Each of the two specimen clips on a microscope stage needs a cap that keeps its spring leaf on the post and still lets it swing. Measured up from the post's 5 mm shoulder, the leaf is 0.5 mm thick with a 4 mm hole, and the post's 3.8 mm pivot ends at 0.6 mm, where the cap rests; an M2.5 thread runs down the pivot's axis, for a 5 mm long pan screw with a head 5 mm across and 2.1 mm high. The leaf presses on the specimen with up to 3 N, 60.5 mm from the axis, and so pries upward against the cap. Fingers, water and 70% ethanol reach it; 2,000 a year.

The cap rests on the pivot's end and not on the leaf, so tightening the screw leaves the leaf its 0.1 mm of play and it can swing.

A diameter of 8.5 mm covers the 4 mm hole and holds the leaf well outside it. The leaf pries between the cap's rim, 4.25 mm from the axis, and the far side of the post's shoulder, 2.5 mm from it. The rim therefore takes 3 N × 63 / 6.75 = 28 N. A smaller cap would shorten that 6.75 mm and raise the force.

The floor is 2 mm thick, which leaves 3 mm of the screw for the thread in the post. Above it a 6 mm bore, 2.5 mm deep, sinks the head 0.4 mm below the rim, so no screw edge meets the fingers. The top edge has a 0.4 mm chamfer.

Every surface is round about one axis, so I turn it from brass C360, which cuts quickly, and chrome it against water and ethanol.

CAD program (FreeCAD, mm):

```python
"""Collar, the clip's cap. z = 0 is its underside, which rests on the pivot's end, 0.6 mm above the post's shoulder."""

import FreeCAD as App
import Part
from FreeCAD import Vector

CLEAR = {2: 2.4, 2.5: 2.9, 3: 3.4, 4: 4.5}
COLLAR_D, COLLAR_H, COLLAR_BORE, COLLAR_FLOOR = 8.5, 4.5, 6, 2

collar = Part.makeCylinder(COLLAR_D / 2, COLLAR_H)
top_edge = [e for e in collar.Edges if abs(e.CenterOfMass.z - COLLAR_H) < 1e-4]
collar = collar.makeChamfer(0.4, top_edge)

hole = Part.makeCylinder(CLEAR[2.5] / 2, COLLAR_H + 2, Vector(0, 0, -1))
counterbore = Part.makeCylinder(COLLAR_BORE / 2, COLLAR_H, Vector(0, 0, COLLAR_FLOOR))
collar = collar.cut(hole).cut(counterbore)

result = collar
Part.show(result)
```
